The user reads the chiller's water level on a soft, translucent silicone hose, 14 mm outside, that runs upright behind a slot in the rear panel. Something must hold the hose against the panel just above the slot and just below it.

The slot is 89 mm long and 8 mm wide. From its middle, the screw holes are 13 mm to each side and 49 mm up and down. The M4 × 10 screws come from outside through 1.2 mm of steel. Nobody can hold a nut behind the panel once the hoses are in.

The hose must lie snug without closing, and nothing may show in the slot. It is indoors, with warm air and the odd drip. We need 6,000 a year.

With no room for nuts, the part must carry its own threads. I choose glass-filled nylon, moulded with cored holes that are then drilled and tapped M4 in a jig.

It is a small bridge over the hose. The channel has the hose's 7 mm radius, but its centre is 6.7 mm from the panel, so the hose is pressed by 0.3 mm: held, and still open. Below the centre the channel widens slightly to leave the mould. The wall over the hose is 2.5 mm.

A boss stands at each side, 9 mm high. The screw reaches 8.8 mm into it, so the thread is used almost fully and no tip sticks out. The boss leaves at least 2.2 mm round the thread at its end and sides.

The body is 8.8 mm wide along the hose. Centred 49 mm from the slot's middle, its edge is at 44.6 mm, just past the slot's end at 44.5 mm.

The part in build123d (millimetres):

```python
"""Gauge saddle."""

from build123d import *

GAUGE_PITCH = (26, 98)
HOSE_D = 14
SADDLE_W, SADDLE_BOSS, SADDLE_WALL, SADDLE_Z = 9, 9, 2.5, HOSE_D / 2 - 0.3
CUT = Mode.SUBTRACT


def rod(d, z0, z1, at=((0, 0),), mode=Mode.ADD):
    with Locations(*[(x, y, (z0 + z1) / 2) for x, y in at]):
        Cylinder(d / 2, abs(z1 - z0), mode=mode)


def slab(w, h, z0, z1, at=((0, 0),), mode=Mode.ADD):
    with Locations(*[(x, y, (z0 + z1) / 2) for x, y in at]):
        Box(w, h, abs(z1 - z0), mode=mode)


def prism(plane, length, *outline):
    with BuildPart() as body:
        with BuildSketch(plane):
            Polygon(*outline, align=None)
        extrude(amount=length / 2, both=True)
    return body.part


def saddle_channel():
    with BuildPart() as channel:
        with Locations(Pos(0, 0, SADDLE_Z) * Rot(90, 0, 0)):
            Cylinder(HOSE_D / 2, 2 * SADDLE_W)
        add(prism(Plane.XZ, 2 * SADDLE_W, (-HOSE_D / 2 - 0.2, 0), (HOSE_D / 2 + 0.2, 0), (HOSE_D / 2 - 0.02, HOSE_D / 2), (0.02 - HOSE_D / 2, HOSE_D / 2)))
    return channel.part


def saddle_outside():
    with BuildPart() as body:
        with Locations(Pos(0, 0, SADDLE_Z) * Rot(90, 0, 0)):
            Cylinder(HOSE_D / 2 + SADDLE_WALL, SADDLE_W)
        slab(2 * GAUGE_PITCH[0], SADDLE_W, 0, SADDLE_BOSS)
        with BuildSketch():
            SlotCenterToCenter(GAUGE_PITCH[0], SADDLE_W - 0.2)
        extrude(amount=HOSE_D + 2 * SADDLE_WALL, taper=1, mode=Mode.INTERSECT)
    return body.part


with BuildPart() as saddle:
    add(saddle_outside())
    add(saddle_channel(), mode=CUT)
    rod(4, 0, SADDLE_BOSS, [(s * GAUGE_PITCH[0] / 2, 0) for s in (-1, 1)], CUT)

result = saddle.part
```
